Two gears turn on one fixed 2 mm pin in a servo, and this pinion is the lower one. It stands on a bush, the datum, and has 10.8 mm of pin to share with a 6.7 mm long gear above it. With 0.1 mm of float below it, it carries a thin brass wheel between 0.2 and 1.4 mm and drives a 49-tooth wheel of module 0.3, shifted by −0.45, at 9 mm centres between 2.0 and 3.3 mm, reducing 4.45:1. Stall torque is 0.058 N m and unloaded speed about 3,700 rpm, greased. The yearly quantity is 100,000.

A 49-tooth wheel and a 4.45:1 reduction make this an 11-tooth pinion, shifted by +0.45 so that its few teeth aren't undercut. The shift also leaves 0.4 mm of metal between tooth root and bore.

The tooth force is 0.058 N m / 1.65 mm = 35 N on a part that turns quickly, so I use case-hardening steel, turned and reamed from bar, hobbed, then hardened. The 2.03 mm bore runs directly on the pin.

At 3.8 mm long it leaves 0.3 mm of end float for both gears. The teeth run the full length, but the lower 1.3 mm is turned down to 3.4 mm. That toothed stub presses into the brass wheel and keys it, and the full-height teeth above form the shoulder the wheel seats against.

The model, in FreeCAD:

```python
"""First pinion. z = 0 is its underside, 0.1 mm above the bush that the brief measures from."""

import FreeCAD as App
import Part
from FreeCAD import Vector
from math import acos, cos, pi, radians, sin, tan

MESH_2 = (0.3, 11, 49, 0.45, 0.06)
PRESSURE_ANGLE = 20
PINION_BORE = 2.03
EDGE = 0.15
PINION_1 = (26.1, 3.8, 1.3, 3.4)


def turned(points):
    """A half section, given as (diameter, z), revolved about an upright axis."""
    section = [Vector(d / 2, 0, z) for d, z in points]
    face = Part.Face(Part.makePolygon(section + section[:1]))
    return face.revolve(Vector(0, 0, 0), Vector(0, 0, 1), 360)


def tip_d(module, teeth, shift):
    return module * (teeth + 2 + 2 * shift)


def root_d(module, teeth, shift):
    return module * (teeth - 2.5 + 2 * shift)


def pinion_of(mesh):
    return mesh[0], mesh[1], mesh[3]


def half_tooth(r, module, teeth, shift):
    """Half the angle that an involute tooth takes up at radius r."""
    a = radians(PRESSURE_ANGLE)
    at = acos(min(module * teeth / 2 * cos(a) / r, 1))
    return (pi / 2 + 2 * shift * tan(a)) / teeth + tan(a) - a - tan(at) + at


def polar(r, a, z):
    return Vector(r * cos(a), r * sin(a), z)


def gear_outline(module, teeth, shift, z=0):
    """Spur teeth, the first on +x, drawn a little past the blank. Each involute is an arc, without the hob's root fillet"""
    root, tip = root_d(module, teeth, shift) / 2, tip_d(module, teeth, shift + 0.02) / 2
    foot = max(root, module * teeth / 2 * cos(radians(PRESSURE_ANGLE)))
    flank = [(r, half_tooth(r, module, teeth, shift)) for r in (foot, (foot + tip) / 2, tip)]
    pitch, wide, land = 2 * pi / teeth, flank[0][1], flank[2][1]
    edges = []
    for a in (k * pitch for k in range(teeth)):
        rising = [polar(r, a - h, z) for r, h in flank]
        falling = [polar(r, a + h, z) for r, h in reversed(flank)]
        if foot > root:
            edges.append(Part.makeLine(polar(root, a - wide, z), rising[0]))
        edges.append(Part.Arc(*rising).toShape())
        edges.append(Part.makeLine(polar(tip, a - land, z), polar(tip, a + land, z)))
        edges.append(Part.Arc(*falling).toShape())
        if foot > root:
            edges.append(Part.makeLine(falling[-1], polar(root, a + wide, z)))
        edges.append(Part.Arc(*[polar(root, a + h, z) for h in (wide, pitch / 2, pitch - wide)]).toShape())
    return Part.Face(Part.Wire(edges))


def stub_pinion(mesh, pinion):
    """A pinion with its teeth turned down at one end to a stub that keys it into its wheel."""
    gear, (_, length, stub_l, stub_d) = pinion_of(mesh), pinion
    section = [(PINION_BORE, EDGE), (PINION_BORE + 2 * EDGE, 0), (stub_d - 2 * EDGE, 0), (stub_d, EDGE), (stub_d, stub_l), (tip_d(*gear), stub_l), (tip_d(*gear), length),
               (PINION_BORE + 2 * EDGE, length), (PINION_BORE, length - EDGE)]
    teeth = gear_outline(*gear, z=-1).extrude(Vector(0, 0, length + 2))
    return turned(section).common(teeth).removeSplitter()


result = stub_pinion(MESH_2, PINION_1)
Part.show(result)
```
